One body must share out the oil on a harvester head and carry its solenoid valves.

- Supply: 200 l/min at 280 bar, and a return, each through a G1 port on top.
- Two feed-motor valves to ISO 4401 size 05, 70 mm wide, 99 l/min each, both working at once.
- Five valves to ISO 4401 size 03, 46 mm wide.
- A saw needs 171 l/min straight from supply and return, past all valves.
- Each valve's two outlets must leave on opposite long sides, where hoses drop through openings in the deck that start 62 mm from the centre line.
- Room on the deck: 490 mm long and 130 mm high under the valves, falling to 82 mm under the last size 03 valve, where the cover slopes down.
- The deck has four 11 mm holes, 84 mm apart across and 298 mm along.
- Shocks, -30 to +50 °C, wet.

Sixty are built a year.

At 60 a year a casting would need cores and a pattern for little gain, so the body is sawn from S355 flat bar, milled, drilled and plated. It measures 120 × 447 × 75 mm. The width keeps its sides 2 mm inside the deck's openings, and valves standing 48 and 72 mm apart set most of the length.

Two 20 mm galleries, pressure and return, run 55 mm below the top. Each is drilled from both ends, 227 mm deep, and plugged. Under the pressure gallery 10 mm of steel remains, and 6.8 mm under the plugs' threads: 28 × (20² + 13.2²) / (20² - 13.2²) = 71 MPa.

Slanted holes join each valve's P and T to the galleries. A and B go down and out to the sides, so no hose from a valve crosses the top. The saw's 19 mm ports open straight into the inlet bores.

With both feed motors at full speed, oil runs at 198 l/min / 314 mm² = 10.5 m/s in the gallery. That is fast, but only over the 80 mm from the inlet to the first feed valve.

CAD program (build123d, mm):

```python
"""Manifold. x = 0 is the centre line; y is measured along the head, and the block begins at y = 335."""

from build123d import *

LEFT, RIGHT = SIDES = (-1, 1)
G3_8 = (16.66, 1.337)
G3_4 = (26.44, 1.814)
G1 = (33.25, 2.309)
MANIFOLD_HALF, MANIFOLD_Y, MANIFOLD_H = 60, (335, 782), 75
INLET_Y, INLET_X, GALLERY_X, GALLERY_D, GALLERY_DEPTH, PORT_DEPTH = 558, 30, 20, 20, 55, 24
SLANT_X, SAW_PORT_DEPTH, SAW_WAY_D = 16, 42, 19
SMALL_VALVES = {"tilt": 362, "lower knife": 611, "measuring": 659, "arms": 707, "upper knives": 755}
LARGE_VALVES = {LEFT: 422, RIGHT: 494}  # one for each feed motor
SIZE_03 = {"P": (21.5, 25.9), "T": (21.5, 5.1), "A": (12.7, 15.5), "B": (30.2, 15.5), "F1": (0, 0), "F2": (40.5, -0.75), "F3": (40.5, 31.75), "F4": (0, 31)}
SIZE_05 = {"P": (27, 6.3), "T": (3.2, 32.5), "A": (16.7, 21.4), "B": (37.3, 21.4), "F1": (0, 0), "F2": (54, 0), "F3": (54, 46), "F4": (0, 46)}
SMALL_FACE = {name: (x - 20.25, 15.5 - y) for name, (x, y) in SIZE_03.items()}
LARGE_FACE = {name: (27 - x, y - 23) for name, (x, y) in SIZE_05.items()}
SMALL_VALVE_SCREWS, LARGE_VALVE_SCREWS = ([face[f"F{k}"] for k in (1, 2, 3, 4)] for face in (SMALL_FACE, LARGE_FACE))
MANIFOLD_SCREWS = [(x, y) for x in (-42, 42) for y in (435, 733)]
LARGE_PORT_Y = {LEFT: 3, RIGHT: -6}  # the left ports keep 8 mm from the slanted way beside them, the right ones 4 mm


def rod(d, z0, z1, *places, on=Plane.XY, mode=Mode.ADD):
    """Round bosses along the normal of a plane."""
    for x, y in places or [(0, 0)]:
        add(Solid.make_cylinder(d / 2, abs(z1 - z0), Plane(on.from_local_coords((x, y, min(z0, z1))), on.x_dir, on.z_dir)), mode=mode)


def bore(d, z0, z1, *places, on=Plane.XY):
    rod(d, z0, z1, *places, on=on, mode=Mode.SUBTRACT)


def block(x0, x1, y0, y1, z0, z1, mode=Mode.ADD):
    add(Solid.make_box(x1 - x0, y1 - y0, z1 - z0, Plane((x0, y0, z0))), mode=mode)


PORT_THREAD_L, PLUG_THREAD_L = 21, 15


def manifold_ways():
    """Every drilling of the manifold as (mouth, direction, diameter, depth, thread, thread depth); its top is z = 0. Pressure runs in the left gallery, return in the right one."""
    down, length = (0, 0, -1), MANIFOLD_Y[1] - MANIFOLD_Y[0]
    ways = [((s * GALLERY_X, y, -GALLERY_DEPTH), (0, way, 0), GALLERY_D, length / 2 + 4, G3_4, PLUG_THREAD_L) for s in SIDES for y, way in zip(MANIFOLD_Y, (1, -1))]
    ways += [((s * INLET_X, INLET_Y, 0), down, 25, GALLERY_DEPTH + GALLERY_D / 2, G1, PORT_THREAD_L) for s in SIDES]
    ways += [((s * MANIFOLD_HALF, INLET_Y, -SAW_PORT_DEPTH), (-s, 0, 0), SAW_WAY_D, MANIFOLD_HALF - INLET_X, G3_4, 16) for s in SIDES]
    for stations, face, d, port, aside in ((SMALL_VALVES, SMALL_FACE, 7, G3_8, dict.fromkeys(SIDES, 0)), (LARGE_VALVES, LARGE_FACE, 11, G3_4, LARGE_PORT_Y)):
        for y in stations.values():
            for s, (x, v) in zip(SIDES, (face["P"], face["T"])):  # slanted into the gallery
                slant = Vector(s * SLANT_X - x, 0, -GALLERY_DEPTH)
                ways.append(((x, y + v, 0), tuple(slant.normalized()), d, round(slant.length), None, 0))
            for s, (x, v) in zip(SIDES, sorted((face["A"], face["B"]))):
                ways.append(((x, y + v, 0), down, d, PORT_DEPTH + d / 2, None, 0))
                ways.append(((s * MANIFOLD_HALF, y + aside[s], -PORT_DEPTH), (-s, 0, 0), d + 1, MANIFOLD_HALF - abs(x) + 2, port, 16))
    ways += [((x, y + v, 0), down, 0, 0, (5, 0.8), 11) for y in SMALL_VALVES.values() for x, v in SMALL_VALVE_SCREWS]
    ways += [((x, y + v, 0), down, 0, 0, (6, 1), 13) for y in LARGE_VALVES.values() for x, v in LARGE_VALVE_SCREWS]
    return ways + [((x, y, -MANIFOLD_H), (0, 0, 1), 0, 0, (10, 1.5), 21) for x, y in MANIFOLD_SCREWS]


with BuildPart() as body:
    block(-MANIFOLD_HALF, MANIFOLD_HALF, *MANIFOLD_Y, -MANIFOLD_H, 0)
    for mouth, way, d, depth, thread, thread_depth in manifold_ways():
        if d:
            bore(d, -2, depth, on=Plane(mouth, z_dir=way))
        if thread:
            bore(thread[0], 0, thread_depth, on=Plane(mouth, z_dir=way))

result = body.part
```
